A short slide pulls castings off the die. Your part is the bracket at its rear end, which holds the air cylinder and the ends of both guide rods on the slide's base plate. It moves with the hand, so keep it light. We build 40 a year.

The cylinder's axis is the datum. The base plate's surface lies 39 mm to one side of it and is 140 mm wide. It has countersunk holes for M8 screws 50 mm either side of the axis and 10 mm in from the plate's end.

Two 20 mm rods run parallel to the cylinder, in the plane through its axis that is parallel to the base plate, 50 mm either side. They have M8 threads in their ends. The cylinder is 75.5 mm square, with four M8 threads, 16 mm deep, on a 56.5 mm square. Rods and cylinder leave from the same face.

The cylinder pulls or pushes with up to 1,870 N. Spray gets everywhere.

One block of 6061-T6 does all three jobs: 80 x 140 mm and 20 mm thick, milled from plate. Its foot stands on the base plate and has two M8 threads, 16 mm deep, in the middle of the 20 mm edge.

If this bracket took the cylinder's whole force alone, the foot would be tipped with 1,870 x 39 = 73 N m. About the foot's edge, 10 mm from the screws, that is 3.6 kN a screw. An M8 x 25 screw through the 12 mm base plate has 13 mm of thread in the aluminium, which holds that.

The rods sit in 20 mm seats, 5 mm deep, so the seats and not the screws set the 100 mm between them. Countersunk M8 screws draw the rods in from the far side. The cylinder's four screws are counterbored 8.5 mm deep from that side too, so the outer face stays flush. They leave 11.5 mm of aluminium under each head.

CAD program (CadQuery, mm):

```python
"""Rear end plate."""

import cadquery as cq

PITCH = {3: 0.5, 4: 0.7, 5: 0.8, 6: 1, 8: 1.25, 10: 1.5, 12: 1.75, 16: 2, 24: 3}  # ISO 261, coarse
CLEAR = {3: 3.4, 4: 4.5, 5: 5.5, 6: 6.6, 8: 9, 10: 11, 12: 13.5, 16: 18}  # ISO 273, medium
COUNTERBORE = {5: 10, 6: 11, 8: 15, 10: 18, 12: 20}  # DIN 974
SUNK_HEAD = 2.24  # ISO 10642: head to thread diameter
LEAD_IN = 0.5  # chamfer at seats and on turned edges
STRIP = 100
SLIDE_H = 140
END_W = (73, 80)
END_T = 20
GUIDE_ROD_D, ROD_GAUGE, ROD_OUT, ROD_SEAT = 20, 100, 39, 5  # rods from the slide plate's face
SLIDE_CYLINDER = dict(bore=63, side=75.5, length=49 + STRIP, bolts=56.5, stroke=STRIP)  # ISO 21287


def both(size, middle=0):
    return (middle - size / 2, middle + size / 2)


def tapped(work, points, d, depth):
    """A blind thread; the tap drill goes three pitches further."""
    return (
        work.pushPoints(points)
        .hole(d, depth)
        .pushPoints(points)
        .hole(round(d - PITCH[d] + 0.01, 1), depth + 3 * PITCH[d])
    )


def seat(work, points, d, depth):
    """A bored or reamed hole with its lead-in."""
    return work.pushPoints(points).hole(d, depth).faces(">Z").edges("%CIRCLE").chamfer(LEAD_IN)


RODS = [(0, y) for y in both(ROD_GAUGE)]


def end_plate(width, rise):
    """About the cylinder's axis, with the foot at x = -39; z runs from the outer face toward the cylinder and the rods."""
    body = (
        cq.Workplane("XY")
        .box(width, SLIDE_H + rise, END_T, centered=False)
        .translate((-ROD_OUT, -SLIDE_H / 2, 0))
    )
    foot = body.faces("<X").workplane(origin=(0, 0, END_T / 2))
    return tapped(foot, [(y, 0) for _, y in RODS], 8, 16)


plate = end_plate(END_W[1], 0)
plate = seat(plate.faces(">Z").workplane(origin=(0, 0, 0)), RODS, GUIDE_ROD_D, ROD_SEAT)
plate = (
    plate.faces("<Z")
    .workplane(origin=(0, 0, 0))
    .pushPoints(RODS)
    .cskHole(CLEAR[8], SUNK_HEAD * 8, 90)
    .rarray(SLIDE_CYLINDER["bolts"], SLIDE_CYLINDER["bolts"], 2, 2)
    .cboreHole(CLEAR[8], COUNTERBORE[8], 8 + 0.5)
)

result = plate
```
